The piston of an electric cylinder carries the ball nut, and pushes and pulls a hollow rod. 360 a year.

- Barrel: Ø44 bore. A guide band 9.7 × 1.5 mm runs in it, as far from the rod end as possible.
- Ball nut: Ø30 × 45 mm. Oil hole 9 mm from its lower end; on the opposite side, at mid-length, a keyway for an M5 set screw.
- A ring M32×1.5, 13 mm high with a 6 mm nose, clamps the nut from below and ends level with the piston.
- Rod: M22×1.5, 16 mm from its end to its shoulder, locked by an M5 set screw.
- Ring magnet 42 × 36 × 4 mm, split and bonded in rubber so that it opens over the piston, and an M5 grease nipple over the oil hole.
- Thrust: 4.1 kN peak, both ways. Both end faces strike rubber bumpers.
- The screw pumps 30 cm³ of air in and out of the rod each stroke. It mustn't pass through the greased nut.
- A hook spanner must be able to hold the piston.

Adding up the contents gives the length: 13 mm of ring, 45 of nut, a 3 mm gap and 16 of rod end make 77 mm. It is turned from 6061 bar to Ø43, half a millimetre clear of the barrel all round, so only the band touches.

The band's groove starts 4 mm from the lower end, as far from the rod's bush as I can put it. The magnet's groove, over the nut, leaves the thinnest wall, 3 mm. In tension that section takes 4100 / 311 = 13 MPa.

The ring's thread runs out into an undercut, so the nose always bears before the thread ends. Behind the nut, a step down to the rod's thread takes the push.

The gap between nut and rod is there for air. A 3 mm vent leads from it into the 4 mm hole for the hook spanner, so the rod breathes into the barrel. Nipple and vent lie on one side and both set screws on the other, so two milling set-ups finish it.

The part in OpenSCAD (millimetres):

```openscad
// Piston. Both its ends meet the bumpers with their whole face. Nipple toward -y, set screws toward +y.

$fn = 96;

LEAD_IN = 0.5;       // chamfer on the piston's two ends, and the most that a bore's mouth gets
RING_THREAD = 32;
RING_PITCH = 1.5;
RING_H = 13;
RING_CORE = RING_THREAD - RING_PITCH;
// the ring's thread runs out into an undercut
SOCKET_THREAD_L = 6.5;
UNDERCUT_D = 32.2;
UNDERCUT_W = 4;
SOCKET_L = SOCKET_THREAD_L + UNDERCUT_W;
PORT_D = 9.5;
NUT_D = 30;
NUT_L = 45;
OIL_HOLE_Z = 9;
PISTON_D = 43;
PISTON_L = 77;
ROD_LOCK_Z = 68;
BAND_Z = 4;
BAND_GROOVE_W = 10;
BAND_GROOVE_D = 41;
MAGNET_Z = 46;
MAGNET_BORE = 36;
MAGNET_T = 4;
NIPPLE_Z = RING_H + OIL_HOLE_Z;
NIPPLE_SEAT = 19;
KEYWAY_Z = RING_H + NUT_L / 2;
PISTON_HOOK_Z = 61;
// the hole for a hook spanner
HOOK_D = 4;
PISTON_HOOK_DEPTH = 5;
VENT_D = 3;  // from the piston's spanner hole into the gap between nut and rod: the rod's bore breathes into the barrel
ROD_THREAD = 22;
eps = 0.1;

// The turned piston: its grooves outside, the rod's thread, the nut's seat and the ring's socket inside.
module turned_body() {
    r = PISTON_D / 2;
    nut_r = NUT_D / 2;
    nut_floor = RING_H + NUT_L;
    nut_lead_in = min(LEAD_IN, (RING_CORE - NUT_D) / 2);

    rotate_extrude()
        polygon([
            // outside, upward
            [RING_THREAD / 2, 0],
            [r - LEAD_IN, 0],
            [r, LEAD_IN],
            [r, BAND_Z],
            [BAND_GROOVE_D / 2, BAND_Z],
            [BAND_GROOVE_D / 2, BAND_Z + BAND_GROOVE_W],
            [r, BAND_Z + BAND_GROOVE_W],
            [r, MAGNET_Z],
            [MAGNET_BORE / 2, MAGNET_Z],
            [MAGNET_BORE / 2, MAGNET_Z + MAGNET_T],
            [r, MAGNET_Z + MAGNET_T],
            [r, PISTON_L - LEAD_IN],
            [r - LEAD_IN, PISTON_L],
            // inside, downward
            [ROD_THREAD / 2, PISTON_L],
            [ROD_THREAD / 2, nut_floor],
            [nut_r, nut_floor],
            [nut_r, SOCKET_L + nut_lead_in],
            [nut_r + nut_lead_in, SOCKET_L],
            [UNDERCUT_D / 2, SOCKET_L],
            [UNDERCUT_D / 2, SOCKET_THREAD_L],
            [RING_THREAD / 2, SOCKET_THREAD_L]
        ]);
}

// A cross hole at height z, from r0 out through the skin, toward -y.
module cross_hole(d, z, r0 = 0) {
    translate([0, -r0, z])
        rotate([90, 0, 0])
            cylinder(d = d, h = PISTON_D / 2 - r0 + eps);
}

difference() {
    turned_body();

    cross_hole(5, NIPPLE_Z);
    cross_hole(PORT_D, NIPPLE_Z, NIPPLE_SEAT);

    for (z = [KEYWAY_Z, ROD_LOCK_Z])
        mirror([0, 1, 0])
            cross_hole(5, z);

    cross_hole(HOOK_D, PISTON_HOOK_Z, PISTON_D / 2 - PISTON_HOOK_DEPTH);
    cross_hole(VENT_D, PISTON_HOOK_Z);
}
```
